Three valves level an air-floated table. A lever presses each plunger, whose hollow stem opens a poppet and fills an air spring. Lifted off the poppet, the stem vents the spring to the room. This part houses them.

- Heights are from the base plate, on the valve's axis.
- The foot has a 28 mm bore; its upper face is at 5 mm.
- From below: a cap threaded M24 x 1 up to 10 mm, then a 19.9 mm spigot with O-ring up to 15.5 mm. In it slides a 7 mm poppet, whose rubber pad shuts at 16.5 mm under a 0.4 N spring.
- From above: a 7.94 mm plunger, its 1.6 mm stem with an O-ring 1.5 x 1, and a wiper 11 x 0.5 mm.
- On top, at 49 mm: the lever's block, with M3 screws at x = -10, y = ±10.
- R1/8 fittings: supply from +x at 40 mm, delivery toward -x at 23 mm.
- Clean air, 0.7 MPa at most. At 0.35 MPa, fill at about 8 litres a minute.
- 300 a year.

Turned brass C360 suits a part with this many fine bores and threads. Gallery, seat, throat and cap thread are cut in one chucking, so the poppet meets its seat squarely. The outside is nickelled.

Supply air drops through a 3 mm airway into a 20 mm gallery under the seat. The seat is a lip 2.7 mm across round a 2 mm throat, left standing by a groove 0.6 mm deep. So narrow a lip seals under a light spring.

A 0.5 mm jet leads from throat to delivery. At 0.45 MPa absolute it passes roughly 0.196 mm² × 4.5 bar × 0.2 × 0.8 × 60 = 8.5 litres a minute.

Above the throat, only the stem's O-ring holds pressure. The plunger's 8 mm bore vents through a 2.5 mm hole, so the plunger runs with 0.06 mm of play and no tight seal.

The ports set the diameter. Each is 12 mm deep from a face 17 mm off the axis, which leaves 1 mm of wall to the plunger's bore. Hence 36 mm, with spot faces.

The part in build123d (millimetres):

```python
"""Valve body. Supply air fills the gallery under the seat. The throat over the seat leads to the delivery port, and the plunger's bore is open to the outside."""

from math import radians, tan
from build123d import *

REGISTER_PLAY = 0.2
WELL_THREAD = 32
SEAL_LEAD = 0.4
SEAL_LEAD_ANGLE = 20
VALVE_D, VALVE_H = 36, 49
VALVE_FOOT_T = 5
VALVE_SPIGOT_D, VALVE_SPIGOT_Z = 28, 3  # centres the body in its foot
SUPPLY_Z, DELIVERY_Z, VALVE_PORT_FACE, SPOT_FACE_D = 40, 23, 17, 14
VALVE_PORT_DEPTH, AIRWAY_X, AIRWAY_D = 12, 7, 3  # the airway leads from the supply port down to the gallery
METER_Z, METER_D, METER_WAY, METER_WAY_L = 20.5, 0.5, 1.5, 2  # the jet between the throat and the delivery port
EXHAUST_Z, EXHAUST_D = 25.5, 2.5
CAP_THREAD = 24
CHAMBER_TOP = 11.5
GALLERY_D = 20
SEAT_Z, SEAT_D, THROAT_D, SEAT_GROOVE_W, SEAT_H, SEAT_ROOT_R = 16.5, 2.7, 2, 5, 0.6, 0.5  # a groove in the gallery's ceiling leaves the seat standing as a lip
PLUNGER_D = 8
BORE_FLOOR_Z = 23
WIPER_GROOVE_D = 11.2
WIPER_GROOVE_W = 0.6
WIPER_Z = 47.4
STEM_SEAL_SEAT_D = 3.3
STEM_SEAL_SEAT_H = 1.3
PIVOT_SCREW, PIVOT_SCREW_X, PIVOT_SCREW_Y = 3, -10, 10
PIVOT_SCREWS = [(PIVOT_SCREW_X, side * PIVOT_SCREW_Y) for side in (1, -1)]
PIVOT_SCREW_DEPTH = 7
R18, R18_PITCH, R14, R14_PITCH = 9.73, 0.907, 13.16, 1.337  # taper pipe threads R 1/8 and R 1/4, ISO 7-1
PORT_THREAD_L = 10.5
PITCH = {3: 0.5, 4: 0.7, 5: 0.8, 6: 1, 8: 1.25, 10: 1.5, 12: 1.75, 16: 2, CAP_THREAD: 1, WELL_THREAD: 1.5, R18: R18_PITCH, R14: R14_PITCH}
TAP_DRILL = {3: 2.5, 4: 3.3, 5: 4.2, 6: 5, 8: 6.8, 10: 8.5, 12: 10.2, 16: 14, CAP_THREAD: 23, WELL_THREAD: 30.5, R18: 8.6}
RELIEF = {5: (3.7, 2), 6: (4.4, 2), 10: (7.7, 3), CAP_THREAD: (22.4, 2), WELL_THREAD: (29.7, 3)}  # diameter after DIN 76, and width
INNER_RELIEF_D = CAP_THREAD + 0.4
EDGE, FINE_EDGE = 0.5, 0.25  # chamfers
UP = (Align.CENTER, Align.CENTER, Align.MIN)
DOWN = (Align.CENTER, Align.CENTER, Align.MAX)


def drilled(d, depth):
    """A blind hole with the drill's point, down from the current locations."""
    Cylinder(d / 2, depth, align=DOWN, mode=Mode.SUBTRACT)
    with Locations((0, 0, -depth)):
        Cone(0, d / 2, d / 2 / tan(radians(59)), align=DOWN, mode=Mode.SUBTRACT)


def tapped(d, depth):
    """A blind tapped hole, drilled three pitches deeper than its thread."""
    Cylinder(d / 2, depth, align=DOWN, mode=Mode.SUBTRACT)
    drilled(TAP_DRILL[d], depth + 3 * PITCH[d])


def seal_lead(d):
    """Leads an O-ring into a bore, up from the current locations."""
    Cone(d / 2 + SEAL_LEAD, d / 2, SEAL_LEAD / tan(radians(SEAL_LEAD_ANGLE)), align=UP, mode=Mode.SUBTRACT)


def rims(part, z):
    """The round edges at height z, from the smallest to the largest."""
    return part.edges().filter_by(GeomType.CIRCLE).filter_by_position(Axis.Z, z - 0.01, z + 0.01).sort_by(SortBy.RADIUS)


with BuildPart() as body:
    with Locations((0, 0, VALVE_H)):
        Cylinder(VALVE_D / 2, VALVE_H - VALVE_FOOT_T, align=DOWN)
        Cylinder((VALVE_SPIGOT_D - REGISTER_PLAY) / 2, VALVE_H - VALVE_SPIGOT_Z, align=DOWN)
    chamfer(rims(body, VALVE_H) + rims(body, VALVE_FOOT_T)[-1:], EDGE)
    for d, top in ((CAP_THREAD, CHAMBER_TOP), (GALLERY_D, SEAT_Z), (THROAT_D, BORE_FLOOR_Z)):
        Cylinder(d / 2, top, align=UP, mode=Mode.SUBTRACT)
    with Locations((0, 0, CHAMBER_TOP)):
        Cylinder(INNER_RELIEF_D / 2, RELIEF[CAP_THREAD][1], align=DOWN, mode=Mode.SUBTRACT)
        seal_lead(GALLERY_D)
    with BuildSketch(Plane.XY.offset(SEAT_Z)):
        Circle(SEAT_D / 2 + SEAT_GROOVE_W)
        Circle(SEAT_D / 2, mode=Mode.SUBTRACT)
    extrude(amount=SEAT_H, mode=Mode.SUBTRACT)
    fillet(rims(body, SEAT_Z + SEAT_H), SEAT_ROOT_R)
    with Locations((0, 0, BORE_FLOOR_Z)):
        Cylinder(PLUNGER_D / 2, VALVE_H, align=UP, mode=Mode.SUBTRACT)
        Cylinder(STEM_SEAL_SEAT_D / 2, STEM_SEAL_SEAT_H, align=DOWN, mode=Mode.SUBTRACT)
    chamfer(rims(body, VALVE_H)[0], FINE_EDGE)
    with Locations((0, 0, WIPER_Z)):
        Cylinder(WIPER_GROOVE_D / 2, WIPER_GROOVE_W, align=UP, mode=Mode.SUBTRACT)
    for way, z in ((1, SUPPLY_Z), (-1, DELIVERY_Z)):  # ports Rp 1/8, ISO 7-1, spot-faced
        with Locations(Location((way * VALVE_PORT_FACE, 0, z), (0, way * 90, 0))):
            Cylinder(SPOT_FACE_D / 2, VALVE_D, align=UP, mode=Mode.SUBTRACT)
            Cylinder(R18 / 2, PORT_THREAD_L, align=DOWN, mode=Mode.SUBTRACT)
            Cylinder(TAP_DRILL[R18] / 2, VALVE_PORT_DEPTH, align=DOWN, mode=Mode.SUBTRACT)
    with Locations((AIRWAY_X, 0, 0)):
        Cylinder(AIRWAY_D / 2, SUPPLY_Z, align=UP, mode=Mode.SUBTRACT)
    with Locations(Location((VALVE_PORT_DEPTH - VALVE_PORT_FACE, 0, METER_Z), (0, -90, 0))):
        drilled(METER_WAY, METER_WAY_L)
        Cylinder(METER_D / 2, VALVE_PORT_FACE - VALVE_PORT_DEPTH, align=DOWN, mode=Mode.SUBTRACT)
    with Locations(Location((0, 0, EXHAUST_Z), (-90, 0, 0))):
        Cylinder(EXHAUST_D / 2, VALVE_D, align=UP, mode=Mode.SUBTRACT)
    with Locations((0, 0, VALVE_H)), Locations(*PIVOT_SCREWS):
        tapped(PIVOT_SCREW, PIVOT_SCREW_DEPTH)

result = body.part
```
